Stopper for the water tank of a mopping robot. The tank is filled upside down through a hole in its floor, then turned over, so the stopper sits under about 30 mm of water.

The hole is 9 mm across in a wall 2 mm thick. Round it, on the outside, is a recess 2.4 mm deep and 13.6 mm wide, longer on one side for a finger nail. A wet cloth lies over the recess, so nothing may stand out of it. The cloth is 4 mm thick when free and is pressed to 3 mm between tank and floor, so it can swell up to 1 mm into the recess.

The tank is otherwise closed. Water seeps out through wicks, and does so only as fast as air gets in. That air has to come through this part.

It is pulled and pushed in by hand before each mopping, with tap water and perhaps a little floor cleaner. 50,000 a year.

EPDM suits water and mild cleaner and is soft enough to seal in a plain hole. The water's pressure is only about 300 Pa, so friction holds the plug and it needs no barb.

The sealing band is 9.6 mm across, 0.3 mm a side more than the hole, and 3 mm long, so it covers the 2 mm wall completely. The stem is hollow behind it. That lets the band fold inward a little, so a thumb can push it home. A taper to 8 mm at the end finds the hole.

The flange is 13 mm across and 2 mm thick. It lies 0.4 mm below the recess's rim, so it does not stand out, with its edge open to a nail.

Air enters by a 1.3 mm pinhole through the flange into the hollow stem. In a plain face the pinhole would not be clear of the cloth, which can swell 0.6 mm past the flange's face and lie wet on the hole. So two grooves cross at the pinhole, 2 mm wide, 1 mm deep and open at the flange's edge. They stay 0.4 mm clear of the swollen cloth and leave 1 mm of the flange, and however the plug is turned, one leads to the free space for the nail. The wet cloth shuts that space too, so the tank's designer is asked for a channel in the tank's underside, from that space to the tank's rear edge, which is about 4 mm away and 1.5 mm beyond the cloth. Without it the grooves get no air. At 2 mm wide and 1.4 mm deep, the channel stays 0.4 mm clear of the swollen cloth and leaves 0.8 mm of the tank's 2.2 mm floor. The rate at which water then leaves has to be tested. The mould parts at the flange, so no flash lies on the sealing band.

CAD program (CadQuery, mm):

```python
"""Filler plug."""

import cadquery as cq

PLUG_D = 9
PLUG_VENT = 1.3
GROOVE_W, GROOVE_DEPTH = 2, 1  # in the flange's face: they keep the pinhole open under the wet cloth

plug = (
    cq.Workplane("XZ")
    .polyline([
        (PLUG_VENT / 2, 0),
        (PLUG_D / 2 + 2, 0),
        (PLUG_D / 2 + 2, 2),
        (PLUG_D / 2 + 0.3, 2),
        (PLUG_D / 2 + 0.3, 5),
        (PLUG_D / 2 - 0.5, 6.2),
        (2.4, 6.2),
        (2.3, 2),
        (PLUG_VENT / 2, 2),
    ])
    .close()
    .revolve(360, (0, 0), (0, 1))
)

# two grooves that cross at the pinhole
groove = cq.Workplane("XY").box(PLUG_D + 5, GROOVE_W, GROOVE_DEPTH, centered=(True, True, False))
plug = plug.cut(groove).cut(groove.rotate((0, 0, 0), (0, 0, 1), 90))

result = plug
```
